Two of these keep the sliding gate pack of a vacuum valve level between its seats, one at each side. The valve may be mounted in any position, and the pack weighs about 1 kg.

Measured sideways from the pack's centre line, and in height from its middle plane:

- Rail: 4 mm thick, centred on the middle plane, tip at 78.5 mm. The pocket's wall is at 85 mm. The rail has a joint partway, where two housing halves meet.
- Socket: 18 mm round, centred at 74 mm in a 10.2 mm thick guide. It opens toward the rail with a 17.3 mm wide mouth.
- Plates cover the socket above and below, 10.4 mm apart in travel.

The gate's seal rides only 1.32 mm off its seat and must not touch it. Travel is 179 mm each way for 20,000 cycles, at 10⁻⁷ mbar and up to 120 °C, against bare aluminium and without grease. Make 3,000 a year.

PEEK runs dry on bare aluminium, stands 120 °C and suits the vacuum. The part is round, so it is turned from bar in one chucking.

It is a grooved roller that straddles the rail, so one piece holds the pack both up and down.

- **Groove:** 4.7 mm wide on the 4 mm rail, which gives 0.35 mm play each way. The plates, 10.4 mm apart, can shift another 0.1 mm each way over the 10.2 mm roller. Together that is 0.45 mm, about a third of the seal's 1.32 mm clearance, and leaves 0.87 mm.
- **Diameter:** 17.8 mm turns freely in the 18 mm socket but cannot leave through the 17.3 mm mouth. It reaches 82.9 mm, 2.1 mm short of the pocket's wall, and overlaps the rail by 4.4 mm.
- **Waist:** 7.6 mm, which stays 0.7 mm off the rail's tip when centred.
- **Height:** 10.2 mm, level with the guide, so the plates do not pinch it.
- **Lead-in:** 0.8 mm chamfers at the groove's mouth guide it over a small step at the rail's joint.

The part in OpenSCAD (millimetres):

```openscad
// Glide roller. It lies in the guide's edge, shut in by the plates, and its groove straddles a rail.

$fn = 96;

GUIDE_T = 10.2;
GLIDE_D = 17.8;
GLIDE_WAIST = 7.6;
GLIDE_GROOVE = 4.7;
GLIDE_LEAD = 0.8;

// The solid of a half section, given as [radius, z], about Z.
module turned(points) {
    rotate_extrude()
        polygon(points);
}

r = GLIDE_D / 2;
w = GLIDE_GROOVE / 2;
half = [
    [GLIDE_WAIST / 2, w],
    [r - GLIDE_LEAD, w],
    [r, w + GLIDE_LEAD],
    [r, GUIDE_T / 2],
    [0, GUIDE_T / 2]
];

turned(concat(half, [for (i = [len(half) - 1 : -1 : 0]) [half[i][0], -half[i][1]]]));
```
